Please design the floor of a hospital robot's base, 50 a year. It carries 23 kg and hangs 22 mm above mopped floors. Datum: plan centre, underside; x right, y rear, z up.

M5 joints: bridges (±35, ±41), (±105, ±41), (±198, −41); battery stops (±105, ±143); caster spacers (±137, 65), (±204, 65), (±137, 143); drives, removed from below, (±153, −143), (±169, −143), (±155, 48).

M4 joints: ballast cover, also removed from below, (±115, ±20), round a 214 x 62 opening; skirt, seated at z = 33, (±45, ±164.25), (±125, ±164.25), (±226.75, ±45).

Sill runners: 2.9 mm screws, (±137, 100), (±137, 125). Battery straps, 20 x 1.5, pass at (±80, ±54.5), (±80, ±129.5).

Keep open: motors, |x| 134–176, y −130 to 36; wheels, |x| 179–216, y −161 to −57; casters, a radius of 41 mm about (±187, 120). The skirt's foot measures 471.5 x 346.5.

Earth: 230 V ballasts hang over this floor. It is earthed through the bridges' feet, on bare metal, and earths the bare ballast cover through that cover's screws.

The tray has to join everything and still leave three kinds of opening. One 2 mm mild steel sheet, laser-cut and folded, does this without the welding that a tube frame needs.

Its edges fold up 33 mm and then out into 16 mm rims. The walls stiffen the floor, and the rims are the skirt's seat. Walls exist only where the wheels and casters leave room: 177 mm each way from the middle in front, 144 mm behind, and from y = −54 to 74 along the sides.

The motor openings run from |x| = 132 and from y = −135 to 40, so a motor drops out with 2 mm beside it and 4 to 5 mm at its ends. The rear corners are cut away from x = 144 and y = 74, which leaves 2 mm beside a swinging caster. Inside corners have a 4 mm radius.

Drives and ballast cover come off from below, so their holes are sized for clinch nuts, 6.4 and 5.4 mm. The other M5 and M4 holes are clearance holes. Straps pass through 26 x 3 mm slots. Black powder coat protects the steel from mop water. It also insulates, so it is masked off on top in a 16 mm circle round each of the eight bridge holes at (±35, ±41) and (±105, ±41), and at the holes for clinch nuts, both inside and on top as wide as the nut, since a nut pressed onto the coat grips badly. Bare metal there earths the tray and the ballast cover, and the bridges' feet cover the circles.

CAD program (CadQuery, mm):

```python
"""Tray."""

import math
import cadquery as cq

DECK_L, DECK_W, DECK_Z, DECK_T = 420, 295, 160, 1.5
LEAN = 15  # of the skirt's four faces, from upright
EAR_GAP = 0.8
SKIRT_Z = 55
RIM_SCREW_IN, LONG_RIM_SCREWS, SHORT_RIM_SCREWS = 9, (-125, -45, 45, 125), (-45, 45)
COS, TAN = (f(math.radians(LEAN)) for f in (math.cos, math.tan))
SKIRT_OUT = (DECK_Z - SKIRT_Z) * TAN - (DECK_T + EAR_GAP) / COS
SKIRT_L = DECK_L + 2 * SKIRT_OUT
SKIRT_W = DECK_W + 2 * SKIRT_OUT
TRAY_L, TRAY_W, TRAY_Z, TRAY_T, RIM_W = 437, 312, 22, 2, 16
NOTCH_X, NOTCH_Y = 144, 74  # open for the casters
WELL_X, WELL_Y, TRAY_NOSE = (132, 181), (-135, 40), 177  # open for each drive to drop out whole
FLOOR_WINDOW = (214, 62)
FLOOR_HATCH_PITCH = (230, 40)
BRIDGE_Y = 54
BRIDGE_SCREW_Y, BRIDGE_SCREWS, TOE_SCREW_Y, TOE_SCREWS, FRONT_TOE_SCREW = 41, (-105, -35, 35, 105), 65, (137, 204), 198
BRACKET_SCREWS = ((153, -143), (169, -143), (155, 48))  # a fourth goes into the front bridge's toe
CASTER_Y = 120
RUNNER_X = 137
RUNNER_SCREWS = (-20, 5)
PILLAR_Y = 143
BATTERY, BATTERY_Y = (256, 72, 116), 92  # one ahead of the bridges and one behind; each lifts straight out between bridge and panel
FENCE_SCREWS = (-105, 105)
STRAP_PITCH = 160
STRAP_SLOT = (3, 23)
CLEAR = {3: 3.4, 4: 4.5, 5: 5.5, 6: 6.6}
CLINCH = {3: (4.2, 6.3, 1.5), 4: (5.4, 7.9, 2), 5: (6.4, 8.7, 2)}  # hole, body, height


def grid(pitch, at=(0, 0)):
    return [(at[0] + i * pitch[0] / 2, at[1] + j * pitch[1] / 2) for i in (-1, 1) for j in (-1, 1)]


def all_round(xs, ys, half_l, half_w):
    """Places along the front, rear, right and left edge."""
    return [(x, s * half_w) for s in (-1, 1) for x in xs] + [(s * half_l, y) for s in (1, -1) for y in ys]


RIM_HOLES = all_round(LONG_RIM_SCREWS, SHORT_RIM_SCREWS, SKIRT_L / 2 - RIM_SCREW_IN, SKIRT_W / 2 - RIM_SCREW_IN)
BRIDGE_HOLES = [(x, s * BRIDGE_SCREW_Y) for s in (-1, 1) for x in BRIDGE_SCREWS]
FRONT_TOE_HOLES = [(s * FRONT_TOE_SCREW, -BRIDGE_SCREW_Y) for s in (1, -1)]
DRIVE_NUT_HOLES = [(s * x, y) for s in (1, -1) for x, y in BRACKET_SCREWS]
RUNNER_HOLES = [(s * RUNNER_X, CASTER_Y + y) for s in (1, -1) for y in RUNNER_SCREWS]
FLOOR_HOLES = grid(FLOOR_HATCH_PITCH)
FENCE_HOLES = [(x, s * PILLAR_Y) for s in (-1, 1) for x in FENCE_SCREWS]
PILLAR_HOLES = [(s * x, y) for s in (1, -1) for x, y in (*[(x, TOE_SCREW_Y) for x in TOE_SCREWS], (TOE_SCREWS[0], PILLAR_Y))]

t, high = TRAY_T, SKIRT_Z - TRAY_Z
flat_x, flat_y = (size / 2 - 3 * t for size in (TRAY_L, TRAY_W))
well = [(WELL_X[0], WELL_Y[0]), (WELL_X[0], WELL_Y[1]), (WELL_X[1], WELL_Y[1]), (WELL_X[1], -BRIDGE_Y)]
half = [(TRAY_NOSE, -flat_y), (TRAY_NOSE, WELL_Y[0]), *well, (flat_x, -BRIDGE_Y), (flat_x, NOTCH_Y), (NOTCH_X, NOTCH_Y), (NOTCH_X, flat_y)]


def wall(plane, outside, s):
    """The section of a wall and its rim; every bend has an inside radius of one thickness."""
    face = outside / 2
    return (
        plane.moveTo(s * (face - 3 * t), 0)
        .lineTo(s * (face - 2 * t), 0)
        .tangentArcPoint((s * 2 * t, 2 * t))
        .lineTo(s * face, high - 2 * t)
        .tangentArcPoint((s * t, t))
        .lineTo(s * (face + RIM_W), high - t)
        .lineTo(s * (face + RIM_W), high)
        .lineTo(s * (face + t), high)
        .tangentArcPoint((-s * 2 * t, -2 * t))
        .lineTo(s * (face - t), 2 * t)
        .tangentArcPoint((-s * t, -t))
        .lineTo(s * (face - 3 * t), t)
        .close()
    )


# floor, with every corner rounded but those that meet the walls
tray = (
    cq.Workplane("XY")
    .polyline(half + [(-x, y) for x, y in half[::-1]])
    .close()
    .extrude(t)
    .edges("|Z")
    .filter(lambda e: abs(e.Center().x) < flat_x - 1 and abs(e.Center().y) < flat_y - 1)
    .fillet(4)
)

# walls and rims
for s, reach in ((-1, TRAY_NOSE), (1, NOTCH_X)):
    tray = tray.union(wall(cq.Workplane("YZ"), TRAY_W, s).extrude(reach, both=True))
    side = cq.Workplane("XZ", origin=(0, -BRIDGE_Y, 0))
    tray = tray.union(wall(side, TRAY_L, s).extrude(-(BRIDGE_Y + NOTCH_Y)))

# window, strap slots and screw holes
tray = tray.cut(cq.Workplane("XY").rect(*FLOOR_WINDOW).extrude(high).edges("|Z").fillet(4))
strap_pitch = (STRAP_PITCH, BATTERY[1] + STRAP_SLOT[0])
tray = tray.cut(
    cq.Workplane("XY")
    .pushPoints(grid(strap_pitch, (0, -BATTERY_Y)) + grid(strap_pitch, (0, BATTERY_Y)))
    .slot2D(STRAP_SLOT[1] + STRAP_SLOT[0], STRAP_SLOT[0])
    .extrude(high)
)
for places, d in ((RUNNER_HOLES, CLEAR[3]), (RIM_HOLES, CLEAR[4]), (BRIDGE_HOLES + FRONT_TOE_HOLES + FENCE_HOLES + PILLAR_HOLES, CLEAR[5]),
                  (FLOOR_HOLES, CLINCH[4][0]), (DRIVE_NUT_HOLES, CLINCH[5][0])):
    tray = tray.cut(cq.Workplane("XY").pushPoints(places).circle(d / 2).extrude(high))

# rim ends
tray = (
    tray.edges("|Z")
    .filter(lambda e: abs(e.Center().x) > TRAY_L / 2 + RIM_W - 0.1 or abs(e.Center().y) > TRAY_W / 2 + RIM_W - 0.1)
    .fillet(4)
)

result = tray
```
